Two of these stiffen a picker's beam, one on each side: 800 a year. Measure x from the member's front end and z from the beam's centre line.

- It fills the 565 mm between the end plate's lip and the yoke's rear face.
- It lies against flat seats on both. M5 threads wait at x = 7, 519 and 554, z ±17.5.
- Inboard of the seats, the end plate fills the first 14 mm and the yoke the last 54 mm, both 48 mm high.
- A stop block, 36 mm high, slides along the inner side, 0.3 mm from the plane of the seats, and must not be able to turn.
- Two 20 mm steel shafts guide the load but are too limp alone. Each member takes up to 95 N m at the yoke.
- The setter reads the stop's position here.

A long constant section with a visible face suits an extrusion in 6063. I draw a bevelled channel, 48 mm high, with 3 mm flanges reaching 12 mm inward. Its second moment is about 108,000 mm⁴, which makes it over four times as stiff as one steel shaft.

The corners are left thick, because the screws pass there. Their counterbores leave 3.5 mm under the heads. The inner faces of those corners lie in the plane of the seats, so the sliding block runs along them and cannot turn.

The flanges are notched for 15 mm at the front and 55 mm at the rear, to clear the end plate and yoke. At the rear notch, 95 N m gives roughly 32 MPa where the section is still whole. The weakest place is 9 mm further on, through the first two screw holes: with their counterbores they leave about 31,000 mm⁴, and the same moment gives roughly 74 MPa. In temper T6, 6063 yields at about 170 MPa, so the member holds.

A scale with 10 mm steps is engraved on one flange, 0.3 mm deep. It faces up on the stop's side; the other member is the same piece turned over.

The part in CadQuery (millimetres):

```python
"""Side member."""

import math
import cadquery as cq

BOTH = (-1, 1)
BEAM_H = 48
BEAM_HALF = 127
BEAM_SEAT = 116
YOKE_X = -66
YOKE_BLOCK = 54
END_X = -636
END_T = 19
END_LIP = 5
SIDE_LENGTH, SIDE_WALL, SIDE_FLANGE, SIDE_FACE, SIDE_BEVEL = YOKE_X - END_X - END_LIP, 3, 12, 22, 5
SIDE_SCREW_X, SIDE_SCREW_Z, SIDE_SCREW_SEAT = (-624, -112, -77), 17.5, 3.5
TICK_PITCH, TICK_ANGLE, TICK_DEPTH = 10, 120, 0.3
SIDE_TICKS = range(60, 501, TICK_PITCH)


def tick_length(index, short, long):
    return short if index % 5 else long


SIDE_T = BEAM_HALF - BEAM_SEAT
SIDE_NOTCHES = [(0, END_T - END_LIP + 1), (SIDE_LENGTH - YOKE_BLOCK - 1, SIDE_LENGTH)]


def side_section():
    """A bevelled channel."""
    top = BEAM_H / 2
    upper = [(-SIDE_T, SIDE_FACE / 2), (SIDE_BEVEL - SIDE_T, top), (SIDE_FLANGE, top), (SIDE_FLANGE, top - SIDE_WALL), (0, top - SIDE_WALL),
             (0, SIDE_FACE / 2 + 1), (SIDE_WALL + 1 - SIDE_T, SIDE_FACE / 2 - 3)]
    return cq.Workplane("YZ").polyline(upper + [(y, -z) for y, z in upper[::-1]]).close()


def tick_groove(length):
    """The vee that a pointed cutter leaves along -y."""
    half = TICK_DEPTH * math.tan(math.radians(TICK_ANGLE / 2))
    groove = cq.Workplane("XZ").polyline([(-half, 0), (0, -TICK_DEPTH), (half, 0)]).close().extrude(length)
    for y, s in ((0, 1), (-length, -1)):
        end = (
            cq.Workplane("XZ", origin=(0, y, 0))
            .polyline([(0, 0), (s * half, 0), (0, -TICK_DEPTH)])
            .close()
            .revolve(180, (0, 0), (0, 1))
        )
        groove = groove.union(end)
    return groove.val()


side = side_section().extrude(SIDE_LENGTH).edges("|X").fillet(0.8)

for start, end in SIDE_NOTCHES:
    side = side.cut(
        cq.Workplane("XY", origin=(start, 0, 0)).box(end - start, SIDE_FLANGE, 2 * BEAM_H, centered=(False, False, True))
    )

side = (
    side.copyWorkplane(cq.Workplane("XZ", origin=(0, -SIDE_T, 0)))
    .pushPoints([(x - END_X - END_LIP, s * SIDE_SCREW_Z) for x in SIDE_SCREW_X for s in BOTH])
    .cboreHole(5.5, 9.5, SIDE_T - SIDE_SCREW_SEAT, depth=SIDE_T)
)

# The scale
for length in (7, 12):
    groove = tick_groove(length)
    ticks = (
        cq.Workplane("XY", origin=(0, SIDE_FLANGE - 2, BEAM_H / 2))
        .pushPoints([(x, 0) for i, x in enumerate(SIDE_TICKS) if tick_length(i, 7, 12) == length])
        .eachpoint(lambda loc: groove.moved(loc))
    )
    side = side.cut(ticks)

result = side
```
